- The spine of a hanging robot: it joins the torso's lowest joint to the shoulder block.
- Each end sits on a round spigot, 57.95 mm in diameter and 28 mm long, against a shoulder of about 63.5 mm. The shoulders face each other 236 mm apart.
- Both spigots have M3 threads in two rows, 7.5 and 22.5 mm from the shoulder. Each row has seven, every 45° except at 180°, in line at both ends.
- Bending up to 130 N m; twist up to 90 N m.
- A wire bundle runs through the inside.
- Visible part; screw heads must not stand out.
- 20 needed a year.

Stock 2.5 inch tube in 6061 with a 1/8 inch wall already has the shoulders' 63.5 mm diameter, so I saw it to 236 mm and machine only the ends. Its 57.15 mm bore is too small for the spigots. I open it to 58 mm for 29 mm at each end, 1 mm deeper than the spigot reaches.

That leaves a 2.75 mm wall, which bends at about 21 MPa across a row of screw holes. The screws decide more. With 14 at an end, 130 N m of bending puts about 780 N on the worst one, beside the gap in its row; a single row would double that.

The heads are countersunk 0.25 mm below the surface, and the cones end 0.84 mm short of the bore. A thinner wall would soon let them break through. The holes are drilled in a jig, so both ends clock alike.

CAD program (CadQuery, mm):

```python
"""Torso tube."""

import cadquery as cq

TORSO_LENGTH = 328  # shoulder axis to torso roll
TUBE_D = 63.5
LEAD = 0.4  # lead-in chamfer
CLEAR = {2: 2.2, 2.5: 2.9, 3: 3.4, 4: 4.5, 5: 5.5, 8: 9}
SPIGOT_D = 58
RADIAL_SEAT_R = 31.5
SPIGOT_ROW = 7.5
SPIGOT_ANGLES = (0, 45, 90, 135, 225, 270, 315)  # the missing eighth screw clocks a tube
NECK_END = 44
TUBE_BORE = TUBE_D - 25.4 / 4  # 1/8 inch wall
BLOCK_TOP = 36
TORSO_NECK = 12
TORSO_TUBE = TORSO_LENGTH - NECK_END - TORSO_NECK - BLOCK_TOP
TORSO_SPIGOT = 28
TORSO_ROWS = (SPIGOT_ROW, 22.5)


def turned(*corners):
    """A turned piece, from the corners (diameter, z) of its half section."""
    return (
        cq.Workplane("XZ")
        .polyline([(d / 2, z) for d, z in corners])
        .close()
        .revolve(360, (0, 0, 0), (0, 1, 0))
    )


def countersink(d, depth, above=0.4):
    """Room for an ISO 10642 screw whose head ends at z = 0."""
    head = 2.24 * d
    return turned(
        (0, above),
        (head + 2 * above, above),
        (CLEAR[d], (CLEAR[d] - head) / 2),
        (CLEAR[d], -depth),
        (0, -depth),
    )


depth = TORSO_SPIGOT + 1
tube = turned(
    (SPIGOT_D + 2 * LEAD, 0),
    (TUBE_D, 0),
    (TUBE_D, TORSO_TUBE),
    (SPIGOT_D + 2 * LEAD, TORSO_TUBE),
    (SPIGOT_D, TORSO_TUBE - LEAD),
    (SPIGOT_D, TORSO_TUBE - depth),
    (TUBE_BORE, TORSO_TUBE - depth),
    (TUBE_BORE, depth),
    (SPIGOT_D, depth),
    (SPIGOT_D, LEAD),
)

screw = countersink(3, 4).rotate((0, 0, 0), (0, 1, 0), 90).translate((RADIAL_SEAT_R, 0, 0))
for z in (*TORSO_ROWS, *(TORSO_TUBE - z for z in TORSO_ROWS)):
    for angle in SPIGOT_ANGLES:
        tube = tube.cut(screw.translate((0, 0, z)).rotate((0, 0, 0), (0, 0, 1), angle))

result = tube
```
